The upper tool of a clip press has a lower deck, which hangs on four rods and carries a sprung press head and a sprung punch. Design that deck. Positions are x, y from its centre.

- Four rods of 22.2 mm at (±69, ±95), from above, with turned ends of 20 mm and M8 threads.
- Press head below at (-52, 66): three M5 threads on a 37 mm circle. It pushes up with 320 N at most.
- Punch holder below at (-62, -65): a 24 mm spigot, 2 mm long, and three M5 threads on a 34 mm circle. It pushes up with 270 N at most.
- The punch must meet its clip again after the tool has been taken apart.
- Other tool parts leave 110 mm free to the left and right.
- The deck rides on a fast slide, so it should be light.
- 6 per year.

Position matters more here than strength. I mill the deck from 12 mm aluminium tooling plate. The rods' seats and holes are milled from above in one clamping; then the plate is turned over and set by two of these holes for the punch holder's seat. The rods stand in bored seats of 20 mm and the punch holder in one of 24 mm, each 2.5 mm deep; they fix the places, and the screws only clamp. The press head needs no such seat and is held by its three screws.

The plate is 186 x 230 mm, which covers the rods with an edge round them and stays inside the 110 mm on each side. Both loads sit about 30 mm from a row of rods, so the bending moment is only about 9 N m. On the left half, less a screw hole, that is about 5 MPa. The M5 heads are sunk in the top.

The part in FreeCAD (millimetres):

```python
"""Sub-plate, the upper tool's lower deck. The origin lies in its underside, 38 mm to the right of its centre."""

import math
import FreeCAD as App
import Part
from FreeCAD import Vector

UP = Vector(0, 0, 1)
DOWN = Vector(0, 0, -1)
SIDES = (-1, 1)


def raised(points, z, about=(0, 0)):
    return [Vector(about[0] + x, about[1] + y, z) for x, y in points]


def square(w, d):
    return [(i * w / 2, j * d / 2) for i in SIDES for j in SIDES]


def circle(d, angles):
    return [(d / 2 * math.cos(math.radians(a)), d / 2 * math.sin(math.radians(a))) for a in angles]


CLEARANCE = {4: 4.5, 5: 5.5, 6: 6.6, 8: 9, 10: 11, 12: 13.5}
COUNTERBORE = {4: 8, 5: 10, 6: 11, 8: 14, 10: 17.5}
SINK = {4: 4.5, 5: 5.5, 6: 6.5, 8: 8.5, 10: 11}
REGISTER = 2.5
SUB_X = -38
SUB_W = 186
SUB_D = 230
SUB_T = 12
ROD_SEAT = 20
HANGER_RODS = [(SUB_X + x, y) for x, y in square(138, 190)]
LOW_HEAD = (-90, 66)
PUNCH = (-100, -65)
BARREL_SCREWS = circle(37, (60, 180, 300))
HOLDER_SEAT = 24
HOLDER_SCREWS = circle(34, (90, 210, 330))


def drilled(body, way, points, d, depth):
    """The body with holes at these points, in a face that looks that way."""
    return body.cut([Part.makeCylinder(d / 2, depth, p, way * -1) for p in points])


def counterbored(body, way, points, size, depth):
    body = drilled(body, way, points, CLEARANCE[size], depth)
    return drilled(body, way, points, COUNTERBORE[size], SINK[size])


plate = Part.makeBox(SUB_W, SUB_D, SUB_T, Vector(SUB_X - SUB_W / 2, -SUB_D / 2, 0))
corners = [e for e in plate.Edges if e.BoundBox.ZLength > SUB_T / 2]
plate = plate.makeFillet(14, corners)
plate = drilled(plate, UP, raised(HANGER_RODS, SUB_T), CLEARANCE[8], SUB_T)
plate = drilled(plate, UP, raised(HANGER_RODS, SUB_T), ROD_SEAT, REGISTER)
plate = drilled(plate, DOWN, raised([PUNCH], 0), HOLDER_SEAT, REGISTER)
plate = counterbored(plate, UP, raised(BARREL_SCREWS, SUB_T, LOW_HEAD) + raised(HOLDER_SCREWS, SUB_T, PUNCH), 5, SUB_T)

result = plate.removeSplitter()
Part.show(result)
```
